An overhead camera tracks an indoor robot by a card marker, 80 mm square and 1 mm thick. This part holds the card flat above the robot's lid.

Datum: centre of the pedestal on the lid's roof; −y is the front, −x the robot's right.

- The card is glued on top and needs support close to its edges.
- The roof is flat for 30 mm either side of the centre.
- A hollow square spigot, 43.4 mm outside, 40.2 mm inside and 1.5 mm high, stands on the roof. It is missing at the front right corner, from 16.7 mm outward in both directions.
- Four M2 screws come up at (±15, ±15) mm and reach 4 mm above the roof.
- The part must go on in one orientation only.
- Overall height at most 20 mm.
- Load: the card, and a hand lifting the lid by this part.
- 20 a year, for dry rooms.

The base must stay within 60 mm while the card is 80 mm wide, so the part flares: a 48 mm square neck opens to a 77 mm top. The card then overhangs only 1.5 mm a side. Height is 13 mm.

It is printed in PLA with the card's face on the bed. That makes the face flat, and the outside narrows as it builds, so it needs no supports. The inside is hollow under a 1.6 mm top, with its sloping walls at 45° so that they also print unsupported.

The neck's 44 mm opening drops over the spigot with 0.3 mm of play a side. A 5 mm square key fills its front right corner and enters the gap in the spigot. In any other position the key lands on the spigot and the part stands tilted.

Four 6.5 mm bosses take melted-in M2 inserts, 4 mm long, which match the reach of the screws.

CAD program (FreeCAD, mm):

```python
"""Pedestal."""

import FreeCAD as App
import Part
from FreeCAD import Vector

SIDES = (-1, 1)
WALL = 2
LID_WALL = 1.6
NECK_W, NECK_H, FLARE_W, PEDESTAL_H, FLARE_LAND = 48, 2, 77, 13, 0.4
PEDESTAL_SCREWS = 30
KEY_W = 5
INSERT_D = 3
INSERT_HOLE_L = 6
BOSS_D = 6.5


def square(z, width):
    h = width / 2
    return Part.makePolygon([Vector(-h, -h, z), Vector(h, -h, z), Vector(h, h, z), Vector(-h, h, z), Vector(-h, -h, z)])


KEY_AT = ((KEY_W - NECK_W) / 2 + WALL,) * 2  # in the front right corner of the pedestal's neck
PEDESTAL_HOLES = [(i * PEDESTAL_SCREWS / 2, k * PEDESTAL_SCREWS / 2) for k in SIDES for i in SIDES]

ceiling, room = PEDESTAL_H - LID_WALL, NECK_W - 2 * WALL
pedestal = Part.makeLoft([square(0, NECK_W), square(NECK_H, NECK_W), square(PEDESTAL_H - FLARE_LAND, FLARE_W), square(PEDESTAL_H, FLARE_W)], True, True)
# hollow under the marker, its walls at 45 degrees, with four screw bosses
widest = room + 2 * (ceiling - WALL - NECK_H)
hollow = Part.makeLoft([square(0, room), square(NECK_H, room), square(ceiling - WALL, widest), square(ceiling, widest)], True, True)
pedestal = pedestal.cut(hollow)
bosses = [Part.makeCylinder(BOSS_D / 2, ceiling, Vector(x, y, 0)) for x, y in PEDESTAL_HOLES]
# key: turned any other way, the pedestal stands on the lid's spigot
key = Part.makeBox(KEY_W, KEY_W, ceiling, Vector(KEY_AT[0] - KEY_W / 2, KEY_AT[1] - KEY_W / 2, 0))
pedestal = pedestal.fuse(bosses + [key]).removeSplitter()
for x, y in PEDESTAL_HOLES:
    pedestal = pedestal.cut(Part.makeCylinder(INSERT_D / 2, INSERT_HOLE_L, Vector(x, y, 0)))
    pedestal = pedestal.cut(Part.makeCone(INSERT_D / 2 + 0.3, INSERT_D / 2, 0.3, Vector(x, y, 0)))

result = pedestal
Part.show(result)
```
